In a pipetting robot this block joins the arm's two ball carriages to the upright plate that guides the head. Take the point midway between the carriages as datum: they lie 24 mm above and below it, each with four M3 threads, 4 mm deep, 20 mm apart along the travel and 25 mm in height. The upright plate is 9 mm thick, stands 38 mm from the carriages' faces, and reaches from 63 mm in front of the datum to 15 mm behind. A lead-screw nut passes 20 mm behind the datum. A belt clamp sits on top, 43 mm up, and an M5 transport screw comes through the arm at the datum. Seating tips lifts the head with 160 N, 88 mm out from the carriages' faces and 18 mm forward. 300 a year.

The block fills the 38 mm between carriages and upright plate, and must not yield as the head is pushed up. The moment is 160 N × 88 mm = 14 N m. Over the 48 mm between carriages it becomes 293 N, or 73 N on each of four M3 screws.

Those screws would have to be very long to cross the whole block. Counterbores 21.5 mm deep leave 16.5 mm under the heads, so M3 × 20 screws reach 3.5 mm into the 4 mm threads. The upright plate later covers them, so the saddle goes on first.

Four M5 threads, 35 × 48 mm apart, hold the plate. They are centred 18 mm forward, in line with the load, so the block extends 42 mm in front of the datum but only 16 mm behind. That leaves 4 mm to the passing nut.

It is milled from aluminium 6061. Two M3 threads in the top take the belt clamp, and one M5 thread takes the transport screw.

CAD program (build123d, mm):

```python
"""Saddle."""

from itertools import product as each_of
from typing import NamedTuple
from build123d import *

X = Vector(1, 0, 0)
Z = Vector(0, 0, 1)
UP = (Align.CENTER, Align.CENTER, Align.MIN)
CUT = Mode.SUBTRACT


class Block(NamedTuple):
    """The room that a piece or feature takes. A piece's origin is the middle of its block's underside."""
    left: float
    right: float
    front: float
    back: float
    bottom: float
    top: float

    def but(self, **faces):
        return self._replace(**faces)

    def mirrored(self):
        return self.but(left=-self.right, right=-self.left)

    @property
    def size(self):
        return Vector(self.right - self.left, self.back - self.front, self.top - self.bottom)

    @property
    def middle(self):
        return Vector(self.left, self.front, self.bottom) + self.size / 2

    @property
    def at(self):
        return Pos(self.middle.X, self.middle.Y, self.bottom)


class Screws(NamedTuple):
    """A pattern of screws or studs. It places them, and gives the holes to both pieces that they join."""
    name: str
    kind: str
    d: int
    length: float
    way: Vector  # where the shanks point
    points: list  # where the heads bear
    sunk: float = 0  # depth of the counterbores

    def nuts(self, name, kind, grip):
        """The nuts that bear from the other side."""
        return Screws(name, kind, self.d, self.length - grip, -self.way, [point + self.way * grip for point in self.points])

    @property
    def places(self):
        return [Plane(point, z_dir=-self.way).location for point in self.points]


class Guide(NamedTuple):
    """A miniature ball rail and its carriage."""
    wide: float
    high: float
    pitch: float
    seat: float  # height at which the rail's screws bear
    top: float
    gap: float
    block_wide: float
    block_long: float
    steel: float  # the carriage's body between its plastic end caps
    along: float
    across: float


class Drive(NamedTuple):
    """A toothed belt and its pulleys."""
    turn: float  # travel a turn
    outer: float
    face: float
    flange: float
    rim: float
    hub: float
    bore: float
    set_screw: int
    belt_wide: float
    belt_thick: float


def about(middle, pitch, count=2):
    return tuple(middle + pitch * (i - (count - 1) / 2) for i in range(count))


def grid(*axes):
    return [Vector(point) for point in each_of(*[a if isinstance(a, tuple) else (a,) for a in axes])]


CAP, BUTTON, SUNK = SCREW_KINDS = "ISO4762", "ISO7380", "ISO10642"
PITCH = {3: 0.5, 4: 0.7, 5: 0.8, 6: 1, 8: 1}  # the tapped M8 threads have the fine pitch
CLEAR = {3: 3.4, 4: 4.5, 5: 5.5, 6: 6.6, 8: 9}
COUNTERBORE = {3: 6.5, 4: 7.5, 5: 10, 6: 11}
MGN15 = Guide(15, 10, 40, 5.5, 16, 4, 32, 42.1, 26.7, 20, 25)
GT2 = Drive(40, 12.22, 7, 16, 1, 7, 5, 3, 6, 0.63)
BEAM = Block(-335, 335, 432, 495.5, 274, 375)
CARRIAGE = Block(-278, -158, 424, 504, BEAM.top + MGN15.top, 400)
ARM = Block(CARRIAGE.left, -263, 97, 500, 340, 460)
Y_RAILS = about(380, 48)
Y_BLOCK = 168
BRACKET = Block(-245, -236, 428, 482, CARRIAGE.top, ARM.top)
Y_MOTOR = Vector(BRACKET.right, BRACKET.middle.Y, 436)
SADDLE = Block(ARM.right + MGN15.top, -209, 126, 184, 337, 423)
Y_CLAMP = Block(ARM.right + 1, -238, Y_BLOCK - 8, Y_BLOCK + 8, SADDLE.top, Y_MOTOR.Z - GT2.outer / 2)
Y_GRIP = Y_CLAMP.but(bottom=Y_CLAMP.top, top=Y_CLAMP.top + 3)
SADDLE_SCREWS = Screws("Saddle screw", CAP, 3, 20, -X, [p for z in Y_RAILS for p in grid(SADDLE.left + 16.5, about(Y_BLOCK, MGN15.along), about(z, MGN15.across))], sunk=22)
Y_GRIP_SCREWS = Screws("Y grip screw", CAP, 3, 16, -Z, grid(SADDLE.left + 4.5, about(Y_BLOCK, 9), Y_GRIP.top))
COLUMN = Block(SADDLE.right, -200, 105, 183, 305, 573)
HEAD_Y = 150
COLUMN_SCREWS = Screws("Column screw", BUTTON, 5, 20, -X, grid(COLUMN.right, about(HEAD_Y, 35), Y_RAILS))
TRANSPORT_SCREWS = Screws("Transport screw", BUTTON, 5, 40, -Z, grid(295, about(BEAM.middle.Y, 20), BEAM.top))
Y_TRANSPORT = TRANSPORT_SCREWS._replace(way=X, points=grid(ARM.left, Y_BLOCK, SADDLE.middle.Z))


def solid(block, radius=0, axis=Axis.Z, mode=Mode.ADD):
    """A block, with its edges along the axis rounded."""
    with BuildPart() as tool:
        with Locations(block.middle):
            Box(*block.size)
        if radius:
            fillet(tool.edges().filter_by(axis), radius)
    add(tool.part, mode=mode)


def drill(points, way, d, depth):
    with Locations(*[Plane(point, z_dir=way) for point in points]):
        Cylinder(d / 2, depth, align=UP, mode=CUT)


def cleared(*patterns):
    """Clearance holes, with their counterbores or countersinks."""
    for screws in patterns:
        drill(screws.points, screws.way, CLEAR[screws.d], screws.length)
        if screws.sunk:
            drill(screws.points, -screws.way, COUNTERBORE[screws.d], screws.sunk)
        if screws.kind == SUNK:
            with Locations(*[Plane(point, z_dir=screws.way) for point in screws.points]):
                Cone(1.12 * screws.d, screws.d / 2, 0.62 * screws.d, align=UP, mode=CUT)


def tapped(*patterns, through=False):
    """Threads go 1.5 pitches past the screws' tips and their core holes as far again, or they go through."""
    for screws in patterns:
        pitch = PITCH[screws.d]
        drill(screws.points, screws.way, screws.d, screws.length + (5 if through else 1.5 * pitch))
        drill(screws.points, screws.way, screws.d - pitch, screws.length + 3 * pitch)


def own(piece, block):
    """The piece about its own origin."""
    with BuildPart() as moved:
        add(block.at.inverse() * piece.part)
    return moved.part


with BuildPart() as saddle:
    solid(SADDLE)
    cleared(SADDLE_SCREWS)
    tapped(COLUMN_SCREWS, Y_GRIP_SCREWS, Y_TRANSPORT)

result = own(saddle, SADDLE)
```
